A steel ledge, 45 mm wide, 320 mm long and 12 mm thick, juts out level from the side wall of a turret over a row of hydraulic pipes, and someone climbing about may put his full weight, 1,000 N, on its outer edge. Two small braces are to tie it to the wall, 24 a year in all; the pipes pass 19 mm below the ledge's underside, while the wall above it is free for more than 110 mm.

A bracket normally props a shelf from below, but the pipes take that space. I set the brace on top, where it pulls instead of pushing. Both ways work in welded plate.

One brace alone may see 1,000 N x 45 mm = 45 N m. It meets the wall over 100 mm and is 10 mm thick, which makes 2.7 MPa, so strength doesn't decide anything. The 10 mm S355 is close to the ledge's own thickness and takes the same fillet weld. The foot is 35 mm long and runs out to the ledge's edge, so the outer edge is held too. The slope ends in blunt tips, 10 mm high outside and 8 mm wide at the top, which don't burn away in welding. Laser cutting finishes the part.

The inner corner has a 10 mm chamfer. The ledge is welded to the wall first, and a fillet along the ledge's top fills that very corner. With 7 mm legs it would hold a square corner 3.5 mm off both plates; the chamfer clears it. That takes 10 mm from the foot and 10 mm from the height at the wall, which the brace can spare.

The model, in OpenSCAD:

```openscad
// Gusset.

$fn = 96;

GUSSET = [45, 110];
BOOM_WEB_T = 10;
CORNER = 10;  // chamfer on the inner corner
TOE = 10;     // upright edge at the outer end
TOP = 8;      // width of the upper end

// its inner corner clears the ledge's weld
module plate() {
    linear_extrude(BOOM_WEB_T)
        polygon([
            [CORNER, 0],
            [GUSSET[0], 0],
            [GUSSET[0], TOE],
            [TOP, GUSSET[1]],
            [0, GUSSET[1]],
            [0, CORNER]
        ]);
}

plate();
```
